Between a robot's elbow gear and its motor. Datum: the housing's top face on the elbow axis, z upward.

- Housing: four M5 threads on a 108 mm circle, at 45°.
- The gear's fixed ring, 85 mm across, stands 3 mm out of the housing; its screw heads reach z 7. The motor must be centred on this ring.
- Motor: 60 mm square, 1.2 kg, 50 mm pilot, four M4 screws on 70 mm at 45°. Its shaft is 30 mm long and must end at z −7.
- Two stands for the cable conduit rest at z 15, each with two M4 screws, at x ±12 and y 52 or −52.
- The gear runs in grease, which may not escape at either face or through a screw hole.
- Motor reaction: about 4 N m at peak.
- 400 a year.

The shaft's length fixes the height: 30 − 7 puts the motor's face at z 23. Ring and motor must share an axis, so I turn both fits in one piece of 6061-T6.

An 85 mm bore slips over the 3 mm of gear ring that stands out. It is 10 mm deep and clears the screw heads by 3 mm. Above it a 50 mm bore takes the motor's pilot.

The rim is 124 mm across and 15 mm high, which gives the stands their seat and their four threads. Only a 78 mm boss rises to the motor.

O-ring grooves, 1.15 mm deep, seal both faces: one just outside the gear ring, one round the motor's pilot. The motor's threads are blind. Their drill points stop about 1.6 mm above the grease room, so no screw can leak.

CAD program (CadQuery, mm):

```python
"""Elbow motor flange."""

import math
import cadquery as cq

LEAD_IN = 0.5
SCREW = 4
PITCH = 0.7
TAP_DRILL = 3.3
CLEARANCE = 5.5
DRILL_POINT = 140
O_GROOVE_W = 2.2
O_GROOVE_DEPTH = 1.15
MOTOR_PILOT = 50
MOTOR_PCD = 70
MOTOR_OUT = 30
SPLINE_SEAT = 50
SPLINE_PROUD = 3
SPLINE_D = 85
SPLINE_W = 10
FLANGE_D = 124
FLANGE_RIM = 15
FLANGE_BOSS = 78
FLANGE_ROOM = 10
FLANGE_PCD = 108
RING_D = 90
MOTOR_RING_D = 53
FLANGE_THREAD = 9
STAND_FOOT_SCREW = (12, 52)

FACE = SPLINE_SEAT + SPLINE_W - SPLINE_PROUD  # the motor flange on the housing
FLANGE_H = SPLINE_SEAT + MOTOR_OUT - FACE


def chamfered(corners):
    """The points of an outline whose corners (a, b, c) are chamfered by c."""
    points = []
    for k, (a, b, *cut) in enumerate(corners):
        for other in (corners[k - 1], corners[(k + 1) % len(corners)]) if cut else ():
            share = cut[0] / math.dist((a, b), other[:2])
            points.append((a + (other[0] - a) * share, b + (other[1] - b) * share))
        points += [] if cut else [(a, b)]
    return points


def revolved(corners):
    """A round piece, from the corners (r, z) or (r, z, chamfer) of its half section."""
    return cq.Workplane("XZ").polyline(chamfered(corners)).close().revolve(360, (0, 0, 0), (0, 1, 0))


def ring(inside, z):
    return (
        cq.Workplane("XY", origin=(0, 0, z))
        .circle(inside / 2 + O_GROOVE_W)
        .circle(inside / 2)
        .extrude(O_GROOVE_DEPTH)
    )


def tapped_hole(size, depth):
    """A blind hole whose first drill ran further and left its point."""
    drilled = depth + 2.5 * PITCH
    point = TAP_DRILL / 2 / math.tan(math.radians(DRILL_POINT / 2))
    return revolved([(0, 0), (size / 2, 0), (size / 2, -depth), (TAP_DRILL / 2, -depth),
                     (TAP_DRILL / 2, -drilled), (0, -drilled - point)])


# Centres the motor on the circular spline and closes the grease room
flange = revolved([
    (FLANGE_D / 2, 0, LEAD_IN), (FLANGE_D / 2, FLANGE_RIM, LEAD_IN),
    (FLANGE_BOSS / 2, FLANGE_RIM), (FLANGE_BOSS / 2, FLANGE_H, LEAD_IN),
    (MOTOR_PILOT / 2, FLANGE_H, LEAD_IN), (MOTOR_PILOT / 2, FLANGE_ROOM),
    (SPLINE_D / 2, FLANGE_ROOM), (SPLINE_D / 2, 0, LEAD_IN),
])
flange = flange.cut(ring(RING_D, 0)).cut(ring(MOTOR_RING_D, FLANGE_H - O_GROOVE_DEPTH))
flange = flange.cut(
    cq.Workplane("XY")
    .polarArray(FLANGE_PCD / 2, 45, 360, 4)
    .circle(CLEARANCE / 2)
    .extrude(FLANGE_RIM)
)

tap = tapped_hole(SCREW, FLANGE_THREAD)
motor_screw = MOTOR_PCD / 2 * math.cos(math.radians(45))
for (x, y), z in (((motor_screw, motor_screw), FLANGE_H), (STAND_FOOT_SCREW, FLANGE_RIM)):
    for i in (-1, 1):
        for j in (-1, 1):
            flange = flange.cut(tap.translate((i * x, j * y, z)))

result = flange
```
